Two of these pieces, face to face, make the fixed yoke under a toy joystick, and each carries one end of the gimbal's cross. From the pivot's centre, the cross has a flat side at 9 mm and a 5.2 mm trunnion out to 17 mm, kept by a screw with a 7 mm washer head; the pod's seat lies 31.5 mm below in a round recess of 68.6 mm, with a hole 27 mm out under the trunnion for a 2.6 x 8 mm tapping screw, driven from below through the pod's 2 mm floor, and a 5.7 mm line guide stands up in the middle with a flange that must be held down. In a straight tilt the moving yoke sweeps down to 22 mm below the pivot, the pair bears 40 N downward and 20 N sideways, and 240,000 pieces a year are needed.

Because the yoke is split at the pivot, each half slides endwise onto its trunnion and the seat can be a closed bore. It is 7.6 mm long and 5.3 to 5.5 mm wide. It ends at 16.8 mm, so the washer head on the trunnion's end leaves 0.2 mm of end play.

The load is modest and the volume high: injection-moulded ABS. A solid leg would sink and cool slowly, so leg and foot are cored from the seat side, and pockets lighten the elbow. One slide forms this hollow and the screw hole.

The leg curves outward to an inner face at 19 mm before it drops to the foot. The foot is half a disc of 34 mm radius, which fills the recess and spreads the load. Its roof rises to a ridge 24.5 mm below the pivot, over 2 mm clear of the moving yoke in a straight tilt. A ring left in the hollow holds the guide's flange down, and a 6 mm hole lets the guide through.

The model, in build123d:

```python
"""Lower fork. The origin is the pivot's centre; Z runs out along the trunnion, and Y down to the seat."""

import math
from build123d import *

CUT, KEEP = Mode.SUBTRACT, Mode.INTERSECT
DRAFT = 1
PLAY = 0.2                      # running clearance between mouldings
SCREW_L = 8
PILOT = 2
WIDE_HEAD = 7
FORK_SEAT = 18.5
PIVOT = 50
CROSS_HALF, TRUNNION_D, TRUNNION_END = 9, 5.2, 17
LEG_IN, ELBOW_R = 19, 22.5
LOWER_FOOT, LOWER_FOOT_R, LOWER_SCREW, FOOT_RIDGE = (28, PIVOT - FORK_SEAT), 34, 27, 24.5
LOWER_PEDESTAL = 18


def rect(x0, x1, y0, y1, r=0):
    return [(x0, y0, r), (x1, y0, r), (x1, y1, r), (x0, y1, r)]


def both_ways(points):
    """An outline from its half on one side of the Y axis."""
    return [*points, *((-p[0], *p[1:]) for p in reversed(points) if p[0])]


def outline(points, grow=0, z=0):
    """A closed outline through corners (x, y) or (x, y, radius), moved outward by grow."""
    corners = [Vector(p[0], p[1], z) for p in points]
    hand = math.copysign(1, sum(a.cross(b).Z for a, b in zip(corners, corners[1:] + corners[:1])))
    arcs = []
    for k, here in enumerate(corners):
        a, b = (here - corners[k - 1]).normalized(), (corners[(k + 1) % len(corners)] - here).normalized()
        turn = math.atan2(a.cross(b).Z, a.dot(b))
        here += Vector(a.Y + b.Y, -a.X - b.X) * (hand * grow / (1 + a.dot(b)))
        r = points[k][2] if len(points[k]) > 2 else 0
        r = r and max(r + grow * math.copysign(1, turn * hand), 0.2)
        lead = r * math.tan(abs(turn) / 2)
        arcs.append((here - a * lead, here + (b - a).normalized() * (r / math.cos(turn / 2) - r) if r else None, here + b * lead))
    edges = []
    for (start, crown, end), after in zip(arcs, arcs[1:] + arcs[:1]):
        edges += [Edge.make_three_point_arc(start, crown, end)] if crown is not None else []
        edges.append(Edge.make_line(end, after[0]))
    return Wire(edges)


def stack(points, *levels):
    """A solid through one outline at levels (z, grow)."""
    return Solid.make_loft([outline(points, grow, z) for z, grow in levels], ruled=True)


def lean(height, draft=DRAFT):
    return abs(height) * math.tan(math.radians(draft))


def block(points, z0, z1, draft=DRAFT, edge=0, grow=0):
    """The outline stands at z0 and narrows toward z1, where its edge is rounded."""
    solid = stack(points, (z0, grow), (z1, grow - lean(z1 - z0, draft)))
    return solid.fillet(edge, solid.edges().filter_by_position(Axis.Z, z1 - 0.01, z1 + 0.01)) if edge else solid


def slab(points, z0, mid, z1, draft=DRAFT, grow=0):
    """Drafted both ways from the parting at mid; a negative draft gives a window."""
    return stack(points, (z0, grow - lean(mid - z0, draft)), (mid, grow), (z1, grow - lean(z1 - mid, draft)))


def turned(*profile):
    """A profile (r, z) or (r, z, radius), revolved about Z."""
    return Solid.revolve(Plane.XZ * Face(outline(profile)), 360, Axis.Z)


def pin(d, z0, z1, draft=DRAFT, tip=0):
    """A round peg, boss or hole of diameter d at z0 that narrows toward z1, where it has a lead-in."""
    r, back = d / 2 - lean(z1 - z0, draft), math.copysign(tip, z1 - z0)
    return turned((0, z0), (d / 2, z0), *([(r, z1 - back), (r - tip, z1)] if tip else [(r, z1)]), (0, z1))


def pilot(z, way):
    """A tapping screw's cored hole, from the face at z."""
    return pin(PILOT, z - 0.01 * way, z + way * (SCREW_L - 0.8), 0)


def along(points, x0, x1):
    """An outline (y, z), straight along from x0 to x1."""
    return Solid.extrude(Plane.YZ.offset(x0) * Face(outline(points)), (x1 - x0, 0, 0))


TO_Y = Rot(-90, 0, 0)


def fork_inside(foot):
    """The side of a fork half that faces its mate, as (y, z)."""
    return [(6.4, CROSS_HALF + PLAY), (9, LEG_IN, 6), (foot, LEG_IN), (foot + 0.4, 0)]


def elbow(inset, length):
    """The leg's rounded back, which bends in to the trunnion."""
    r, reach = 8.6 - inset, ELBOW_R - inset
    hub = Vector(0, ELBOW_R - 7.4, CROSS_HALF)
    back = Plane(hub, x_dir=(1, 0, 0), z_dir=(0, -1, 0)) * Face(outline(both_ways([(r, 0.5), (r, reach, r - 0.05)])))
    return Solid.revolve(back, 90, Axis(hub, (1, 0, 0))) + Solid.extrude(back, (0, length - hub.Y, 0))


def fork_hollow(pedestal, foot, screw):
    """Cored from the foot's seat"""
    room = TO_Y * block(both_ways([(8.2, -31.6, 7), (8.2, -LEG_IN - 1.8, 1.5)]), foot[1] + 0.01, pedestal + 1.8)
    return room - Pos(0, 0, screw) * TO_Y * block(rect(-2.4, 2.4, -9, 9), pedestal, foot[1] + 1, 0.6) if screw else room


def fork(foot, pedestal, plan, pockets):
    with BuildPart() as part:
        add(block(both_ways([(7.4, -7.4, 7.3), (8.2, pedestal + 1)]), CROSS_HALF, 40))
        add(elbow(0, pedestal + 1), mode=KEEP)
        add(block(rect(-10.2, 10.2, pedestal, foot[0] + 1), LEG_IN - 1, LOWER_FOOT_R - 0.2, DRAFT)
            & Pos(0, pedestal - 1) * TO_Y * block(rect(-10.3, 10.3, -LOWER_FOOT_R + 0.3, 0, 9), 0, 20, 0))
        add(plan & along([(foot[0], -4), (foot[1], -4), (foot[1], 40), (foot[0] + 0.4, 40), (foot[0], LEG_IN)], -40, 40))
        add(along([(-20, -5), (-20, CROSS_HALF + PLAY), *fork_inside(foot[0]), (foot[0] + 0.4, -5)], -40, 40), mode=CUT)
        for y0, y1 in pockets:
            add(block(rect(-6.2, 6.2, y0, y1), CROSS_HALF, 40) & elbow(1.9, pedestal), mode=CUT)
        add(block(rect(-0.6, 0.6, pedestal - 10, pedestal - 2.5, 0.5), 20, 40, -2) - elbow(0.5, pedestal), mode=CUT)
        add(pin(TRUNNION_D + PLAY + 0.1, TRUNNION_END, CROSS_HALF - 1, 0.6), mode=CUT)
        add(pin(WIDE_HEAD + 1, TRUNNION_END - PLAY, 40, -2), mode=CUT)
    return part.part


def foot_roof(inset):
    """The foot rises to a flat ridge between the legs."""
    return both_ways([(7, FOOT_RIDGE + inset), (24.5, LOWER_FOOT[0] + 0.4 + inset), (24.5, LOWER_FOOT[1] - 1 + inset)])


def lower_fork_hollow():
    """Cored from the seat, all but a ring that holds the line guide's flange down"""
    under_roof = TO_Y * block(rect(-19, 19, 0.2 - LEG_IN, -1.6, 1.5), LOWER_FOOT[1] + 0.01, FOOT_RIDGE) & block(foot_roof(2), -1, LEG_IN, 0)
    return under_roof - TO_Y * pin(9.6, FOOT_RIDGE, LOWER_FOOT[1] + 1) + fork_hollow(LOWER_PEDESTAL, LOWER_FOOT, LOWER_SCREW)


disc = TO_Y * pin(2 * LOWER_FOOT_R, 0, 60, 0) & block(rect(-40, 40, 0, 60), 0, 40, 0)
with BuildPart() as part:
    add(fork(LOWER_FOOT, LOWER_PEDESTAL, disc, [(6.2, 11), (12.2, 16.6)]))
    add(slab(foot_roof(0), 0, LEG_IN, 23))
    add(lower_fork_hollow(), mode=CUT)
    add(Pos(0, 0, LOWER_SCREW) * TO_Y * pilot(LOWER_FOOT[1], -1), mode=CUT)
    add(TO_Y * pin(6, 20, 40, 0), mode=CUT)

result = part.part
```
